A floor robot charges by driving onto a dock, whose sprung pins press on two contacts under its nose. This is one contact; 100,000 are needed a year.

Datum: the centre of its seat, a flat plastic face of 30.5 by 11 mm.

- Carry 0.6 A at 19 V.
- Meet a pin of 2 mm diameter that may land 8 mm off centre lengthwise and 2 mm crosswise.
- The seat is 3.5 mm thick. Two slots pass through it, each 1.1 mm along the length and 4.3 mm across, with centres 12.9 mm either side of the datum.
- A lead is soldered on at the back of the seat.
- Stay fixed under daily rubbing, and resist damp and floor cleaner.

The pin's wander and its own width need a flat of 18 by 6 mm. The pad is 26.5 mm long over its bends and 7 mm wide, with 1.4 mm corners.

At 100,000 a year it is stamped from 0.46 mm brass strip, which conducts, bends and solders well. Nickel plating keeps the rubbed face clean.

Two legs, 4 mm wide, drop through the slots. After fitting, their ends are folded inward, so that about 2.5 mm of each bears on the back of the seat. That clamps the pad without glue or screws, and a folded end gives the lead a flat to be soldered to. One leg has a section of 4 × 0.46 = 1.84 mm², so 0.6 A is only 0.33 A/mm². The inside bend radius equals the sheet's thickness, which soft brass takes without cracking.

The slots set the length over the bends. At 25.6 mm the legs would stand flush against the slots' inner walls, so the 0.46 mm radius inside each bend would ride on a sharp plastic edge and could hold the pad up to 0.46 mm off its seat. At 26.5 mm the legs lie 12.79 to 13.25 mm from the datum, within slots that run from 12.35 to 13.45 mm. Each radius then runs out at the slot's edge, and the pad lies flat.

CAD program (FreeCAD, mm):

```python
"""Charging pad, as fitted, with the ends of its legs folded.

The datum, the centre of the seat, lies at (0, 0, BEZEL_Z), and the back of the seat at z = FLOOR.
x runs along the pad, and z points out of the seat toward the dock's pins.
"""

import math
import FreeCAD as App
import Part
from FreeCAD import Vector

BELLY = 72  # height of the body
WALL = 2
FLOOR = BELLY - WALL
PAD_L = 26.5  # over the bends, whose inside radii run out at the slots' edges
PAD_W = 7
PAD_R = 1.4
BEZEL_Z = 73.5
PAD_T, PAD_LEG = 0.46, 4


def shape(*corners):
    """A polygon with square corners; a corner (x, y, r) is rounded."""
    points = [Vector(c[0], c[1], 0) for c in corners]
    bends = []
    for i, corner in enumerate(corners):
        p = points[i]
        r = corner[2] if len(corner) > 2 else 0
        if not r:
            bends.append([p])
            continue
        back = (points[i - 1] - p).normalize() * r
        ahead = (points[(i + 1) % len(points)] - p).normalize() * r
        middle = p + (back + ahead) * (1 - math.sqrt(0.5))
        bends.append([p + back, middle, p + ahead])
    edges = []
    for i, bend in enumerate(bends):
        edges.append(Part.LineSegment(bends[i - 1][-1], bend[0]).toShape())
        if len(bend) == 3:
            edges.append(Part.Arc(*bend).toShape())
    return Part.Face(Part.Wire(edges))


def plate(x, y, length, width, r=0):
    x0, x1, y0, y1 = x - length / 2, x + length / 2, y - width / 2, y + width / 2
    return shape((x0, y0, r), (x1, y0, r), (x1, y1, r), (x0, y1, r))


def along_y(face, y0, y1):
    """A sketch in x and z, drawn along y."""
    upright = face.rotated(Vector(0, 0, 0), Vector(1, 0, 0), 90)
    return upright.translated(Vector(0, y0, 0)).extrude(Vector(0, y1 - y0, 0))


def pad_strip(tab):
    """Half of a charging pad's section; tab says whether its end is folded under the floor."""
    x, top, low = PAD_L / 2, BEZEL_Z + PAD_T, FLOOR - PAD_T
    if not tab:
        end = FLOOR + PAD_T - 0.75 * math.pi * PAD_T - 2.5
        return [(0, top), (x, top, 2 * PAD_T), (x, end), (x - PAD_T, end), (x - PAD_T, BEZEL_Z, PAD_T), (0, BEZEL_Z)]
    end = x - 2 * PAD_T - 2.5
    return [(0, top), (x, top, 2 * PAD_T), (x, low, 2 * PAD_T), (end, low), (end, FLOOR), (x - PAD_T, FLOOR, PAD_T), (x - PAD_T, BEZEL_Z, PAD_T), (0, BEZEL_Z)]


folded = True

strip = along_y(shape(*pad_strip(folded)), -PAD_LEG / 2, PAD_LEG / 2)
seat = plate(0, 0, PAD_L - 4 * PAD_T, PAD_W, PAD_R).translated(Vector(0, 0, BEZEL_Z)).extrude(Vector(0, 0, PAD_T))
pad = seat.multiFuse([strip, strip.mirror(Vector(0, 0, 0), Vector(1, 0, 0))]).removeSplitter()

result = pad
Part.show(result)
```
